The charging socket of a pool robot must stay dry to 2.5 m, yet be opened by hand for every charge. Design its closure, 30,000 a year.

Datum: socket axis, z = 0 at the tail's face, outward positive, y up.

- Housing bore 29.5 mm, floor at z = -9. A bead at z = -1.3 to -1.6 narrows it to 29.2 mm. The housing's flat rim lies at z = 1.2, from 30.9 to 43.4 mm diameter.
- Seal: O-ring 27 × 1.5, to catch behind the bead.
- Inside, a nut and a coiled cord fill a 23.8 mm circle up to the rim. The cord ties the cover to the housing; its end is moulded into the cover's underside at x = 0, y = 11.4.
- A folding bail pivots on a 3 mm pin with a 3.2 mm knurl, parallel to x at y = 2.5, z = 7.1. Its eyes are 11.9 mm apart. Folded, its underside lies at z = 3.9. Folded out by 90°, its bar lies on the cover's face, up to y = 8.1.
- Pull by hand up to 60 N; water pushes in with 25 kPa.
- Sun and chlorine.

Water pressure pushes inward with 0.025 × 683 mm² = 17 N, so a plain plug seats harder with depth and needs no thread. ASA stands the sun. It is injection moulded round the cord's end, with two jaws that form the O-ring's groove and a side core for the pin's bore. The jaws' seams cross the groove's floor, so flash and step there must stay under 0.05 mm, or water creeps under the ring.

The spigot is 29 mm across, which passes the bead with 0.1 mm to spare all round. The groove's floor is 27 mm across. That leaves about 1.25 mm for the 1.5 mm ring, a squeeze of some 17%. The spigot is hollow to 24.2 mm, to clear nut and cord.

The disc is 44 mm across and 2.4 mm thick. It sits on the housing's rim. Under pressure its stress is about 1.24 × 0.025 × (15.5/2.4)² = 1.3 MPa. A 60 N pull on the lug, while the ring holds the spigot, bends it harder: about 1.8 × 3 × 60/(2π × 2.4²) = 9 MPa, against some 40 MPa that ASA bears.

A lug 11.4 mm wide fits between the bail's eyes. Its 2.98 mm bore grips the pin's knurl, and the bail turns on the plain ends. Two pips, 0.3 mm high, carry the folded bail.

The part in build123d (millimetres):

```python
"""Charging cover. A plug whose O-ring snaps behind the housing's bead; the water's pressure only seats it harder."""

import functools
import math
from build123d import *

ADD, CUT, KEEP = Mode.ADD, Mode.SUBTRACT, Mode.INTERSECT
SIDES = (-1, 1)  # left, right, seen from outside
PORT_BORE = 29.5
PORT_RING = (27, 1.5)
PORT_BEAD = 0.15
COVER_D = 44
COVER_Z = (1.2, 3.6)
GRIP_AT = (2.5, 7.1)
GRIP_LUG = 5.7
GRIP_BAR = 5.6
PIN_HOLE = 2.98


def both(places):
    """Each place on the right and on the left."""
    return [(side * x, *rest) for x, *rest in places for side in SIDES]


def span(u0, u1, v0, v1, radius=0):
    return [(u0, v0, radius), (u1, v0, radius), (u1, v1, radius), (u0, v1, radius)]


def oblong(width, height, radius=0, at=(0, 0)):
    return span(at[0] - width / 2, at[0] + width / 2, at[1] - height / 2, at[1] + height / 2, radius)


def outline(corners, inset=0.0):
    """A closed wire through corners (u, v) or (u, v, radius), moved inward by inset."""
    if sum(a[0] * b[1] - a[1] * b[0] for a, b in zip(corners, corners[1:] + corners[:1])) < 0:
        corners = corners[::-1]
    points, bends, edges = [Vector(*c[:2]) for c in corners], [], []
    for k, corner in enumerate(corners):
        come, go = (points[k] - points[k - 1]).normalized(), (points[(k + 1) % len(points)] - points[k]).normalized()
        turn, inward = math.atan2(come.cross(go).Z, come.dot(go)), Vector(0, 0, 1).cross(come + go).normalized()
        tip, hand = points[k] + inward * (inset / math.cos(turn / 2)), math.copysign(1, turn)
        radius = max(corner[2] - hand * inset, 0.2) if corner[2:] and corner[2] else 0
        reach = radius * abs(math.tan(turn / 2))
        bends.append((tip - come * reach, tip + inward * (hand * radius * (1 / math.cos(turn / 2) - 1)), tip + go * reach))
    for bend, after in zip(bends, bends[1:] + bends[:1]):
        edges += ([Edge.make_three_point_arc(*bend)] if bend[0] != bend[2] else []) + [Edge.make_line(bend[2], after[0])]
    return Wire(edges)


def drafted(shape, start, end, draft=1.0, plane=Plane.XY, inset=0.0):
    """Corners, or a function that gives a wire for an inset, extruded from start to end; it narrows toward end by the draft."""
    wire = shape if callable(shape) else functools.partial(outline, shape)
    if not draft:
        return Solid.extrude(plane.offset(start) * Face(wire(inset)), plane.z_dir * (end - start))
    return Solid.make_loft([plane.offset(start) * wire(inset), plane.offset(end) * wire(inset + abs(end - start) * math.tan(math.radians(draft)))], ruled=True)


def pad(shape, start, end, draft=1.0, plane=Plane.XY, inset=0.0, mode=ADD):
    """Adds, cuts or keeps a drafted extrusion."""
    add(drafted(shape, start, end, draft, plane, inset), mode=mode)


def cone(d, start, end, draft=1.0, at=(0, 0), plane=Plane.XY):
    base = Plane(plane.from_local_coords((at[0], at[1], start)), plane.x_dir, plane.z_dir * math.copysign(1, end - start))
    height = abs(end - start)
    return Solid.make_cone(d / 2, d / 2 - height * math.tan(math.radians(draft)), height, base) if draft else Solid.make_cylinder(d / 2, height, base)


def posts(d, start, end, draft=1.0, at=((0, 0),), plane=Plane.XY, mode=ADD):
    """Round bosses or holes of diameter d at start, which narrow toward end."""
    add([cone(d, start, end, draft, place, plane) for place in at], mode=mode)


def holes(d, start, end, draft=0.0, at=((0, 0),), plane=Plane.XY):
    posts(d, start, end, draft, at, plane, CUT)


def turned(corners, mode=ADD):
    """A section (radius, z) revolved about z."""
    revolve(Plane.XZ * Face(outline(corners)), Axis.Z, mode=mode)


(seat, face), (pin_y, pin_z) = COVER_Z, GRIP_AT
rim, spigot, root = COVER_D / 2, PORT_BORE / 2 - PORT_BEAD - 0.1, PORT_RING[0] / 2
with BuildPart() as brow:
    posts(23, face, face + 1, 20)
    pad(span(-12, 12, -12, pin_y + GRIP_BAR + 0.5), face, face + 1, 0, mode=CUT)
with BuildPart() as lug:
    pad(span(-GRIP_LUG, GRIP_LUG, -7, pin_y + 3.3, 1.5), face, pin_z + 3.2, 1)
    pad([(-8, face), (pin_y + 3.3, face), (pin_y + 3.3, pin_z + 3.3, 3.2), (-8, pin_z + 3.3)], -8, 8, 0, Plane.YZ, mode=KEEP)
with BuildPart() as cover:
    turned([(0, seat), (12.1, seat), (12.2, -5), (spigot - 0.4, -5), (spigot, -4.5), (spigot, -3.6), (root, -3.6), (root, -1.5), (spigot, -1.5), (spigot, seat),
            (rim, seat), (rim, seat + 0.7), (rim - 2.2, face), (0, face)])
    add([brow.part, lug.part])
    pad(oblong(7.4, 3.2, 1.2, (0, -3.6)), pin_z + 3.3, face, 2, mode=CUT)
    posts(3, face, face + 0.3, 0, both([(9.5, -8.6)]))  # the folded grip rests on these
    holes(PIN_HOLE, -8, 8, 0, [GRIP_AT], Plane.YZ)
    holes(2.8, face, face - 1.4, 0, [(0, 13.4)])

result = cover.part
```
